Job: give the open end of an airlock valve's drum a rim to which a removable side plate bolts. The rotor must slide out through it. 150 a year.

Datum is the drum's end face and axis. The drum is 494 mm inside and 504 mm outside. The side plate is 570 mm across, with twelve M10 bolts on a 540 mm circle, the first 15° above horizontal. The bolts at 15° and 195° must also centre the plate, whose holes there are 10.2 mm; the plate carries a shaft bearing, so it may shift 0.2 mm at most. A soft gasket lies between. Behind the rim sit flange nuts 21.8 mm across. Two vertical necks, 262 mm in outside diameter, have their centreline 136 mm behind the datum. Inside pressure is 5 kPa.

Pressure pushes on the side plate with about 1 kN, or 80 N a bolt, so a flat 5 mm ring of S235 is enough. It is laser cut, 570 mm outside.

The 494 mm bore matches the drum, so no step catches the rotor on its way out. The ring butts on the drum's end instead of sliding over it. That keeps its back face 5 mm from the necks and clear of their welds. On the 540 mm circle the nuts clear the drum's outside by 7 mm.

Ten holes are 11 mm, for easy fitting. The two that centre the plate are 10.2 mm. They are drilled after the ring is welded on, because welding heat would pull them out of place. Bolts alone don't centre the plate well enough: an M10 thread is 9.73 to 9.97 mm across, which leaves up to 0.23 mm of play each way in each of the two parts. The plate could then shift 0.47 mm, and 0.2 mm is allowed. So two pins turned to 10.1 mm must hold it in these holes while the other ten bolts are tightened, which cuts the shift to 0.1 mm. Then the last two bolts replace the pins.

CAD program (FreeCAD, mm):

```python
"""Bolting ring."""

import math

import FreeCAD as App
import Part
from FreeCAD import Vector

CLEAR = {6: 6.6, 10: 11, 12: 13.5}  # clearance holes
DRUM_R = 247
RING_D, RING_PCD, RING_HOLES = 570, 540, 12
RING_T = 5
FITTED_HOLE = 10.2  # two opposite holes: 10.1 mm pins centre the side plate here until the other bolts are tight


def bolt_circle(pcd, holes):
    angles = [math.radians((360 * i + 180) / holes) for i in range(holes)]
    return [Vector(pcd / 2 * math.cos(a), pcd / 2 * math.sin(a), 0) for a in angles]


RIM = bolt_circle(RING_PCD, RING_HOLES)
RIM_FITTED = RIM[::RING_HOLES // 2]
RIM_CLEAR = [point for i, point in enumerate(RIM) if i % (RING_HOLES // 2)]
outside = RING_D
inside = 2 * DRUM_R
t = RING_T
bolts = RIM_CLEAR
fitted = RIM_FITTED

holes = [Part.makeCylinder(CLEAR[10] / 2, t, point) for point in bolts]
holes += [Part.makeCylinder(FITTED_HOLE / 2, t, point) for point in fitted]

plate = Part.makeCylinder(outside / 2, t)
plate = plate.cut(Part.makeCylinder(inside / 2, t))
plate = plate.cut(holes)

result = plate
Part.show(result)
```
